Through the hollow slewing axis of a robot runs a cable bundle, 42 mm across, that twists by half a turn each way. This part keeps it apart from the gear grease around it. It stands still and is screwed from below to the base: a 90 H7 bore through a flange, with four M6 threads on a 106 mm circle in the underside. Taking that underside as zero, a lip seal for a 90 mm shaft turns round the part between 221 and 233 mm up, at 100°/s. A rubber grommet for an 80 mm bore sits in the upper end. A sheet-metal hanger with a bore of 119.6 mm is centred round the foot. Yearly need: 300.

Grease must not get in at either end, so the tube needs a static seal at the foot and a running surface for the lip near the top. Both are turned in S235 from hollow bar, whose 80 mm bore stays as drawn. For the lip, turning isn't enough: S235 is far softer than the 45 HRC that a lip seal asks for, and the tool's spiral marks carry grease past it. So the band from 219 to 235 mm up is turned to 89.8 mm, hard-chromed, and plunge-ground to 89.9 mm at Ra 0.2 to 0.8 µm, which leaves 0.05 mm of chrome.

The outside is 89.9 mm: it slides into the 90 mm bore, and an O-ring takes up the play. The ring's groove, 4 mm wide, starts 15 mm above the flange, inside the base's bore. About 2.5 mm of wall remains under it, enough for a tube that carries no load.

The tube ends 242 mm up, 9 mm past the lip seal. Its upper edge is chamfered to spare the lip when the tube is pushed through from below. A chamfer 1 mm deep would leave an edge 87.9 mm across, where a lip seal for a 90 mm shaft asks for 85.5 mm at most. So the chamfer is 2.3 mm deep and 6 mm long: the edge is 85.3 mm across, and the chamfer starts 236 mm up, still 3 mm past the seal.

The foot flange is 119 mm across and 8 mm thick. It seats the M6 heads on their 106 mm circle and centres the hanger. The bore's edges are broken for the cables.

The model, in CadQuery:

```python
"""J1 cable tube."""

import cadquery as cq

CLEAR = {3: 3.4, 4: 4.5, 5: 5.5, 6: 6.6, 8: 9, 10: 11, 12: 13.5, 16: 17.5, 20: 22}
STAGE1_TUBE, STAGE1_TUBE_BORE = 90, 80
J1_FACE, J1_FLANGE = 205, 35
J1_MOTOR_SEAT = 410

BASE_FLANGE = J1_FACE - J1_FLANGE
TUBE_FLANGE_D, TUBE_FLANGE, TUBE_CIRCLE = 119, 8, 106
J1_TUBE_LENGTH = J1_MOTOR_SEAT + 2 - BASE_FLANGE
TUBE_GROOVE, TUBE_PLAY = (15, 4), 0.1  # level and width; its O-ring takes up the play
TUBE_LEAD_IN = (2.3, 6)  # depth and length of the upper chamfer, which spares the seal's lip
# The lip runs on a band from 219 to 235 up, hard-chromed and plunge-ground to the tube's outside, Ra 0.2 to 0.8

inside, outside, top = STAGE1_TUBE_BORE / 2, (STAGE1_TUBE - TUBE_PLAY) / 2, J1_TUBE_LENGTH
pipe = (
    cq.Workplane("XZ")
    .polyline([
        (inside + 1, -TUBE_FLANGE),
        (TUBE_FLANGE_D / 2, -TUBE_FLANGE),
        (TUBE_FLANGE_D / 2, 0),
        (outside, 0),
        (outside, top - TUBE_LEAD_IN[1]),
        (outside - TUBE_LEAD_IN[0], top),
        (inside + 1, top),
        (inside, top - 1),
        (inside, 1 - TUBE_FLANGE),
    ])
    .close()
    .revolve(360, (0, 0, 0), (0, 1, 0))
)

groove = (
    cq.Workplane("XY")
    .workplane(offset=TUBE_GROOVE[0])
    .circle((STAGE1_TUBE + 2) / 2)
    .circle((STAGE1_TUBE - 5) / 2)
    .extrude(TUBE_GROOVE[1])
)
pipe = pipe.cut(groove)

pipe = (
    pipe.faces("<Z")
    .workplane(origin=(0, 0, -TUBE_FLANGE))
    .polarArray(TUBE_CIRCLE / 2, 45, 360, 4)
    .hole(CLEAR[6], TUBE_FLANGE)
)

result = pipe
```
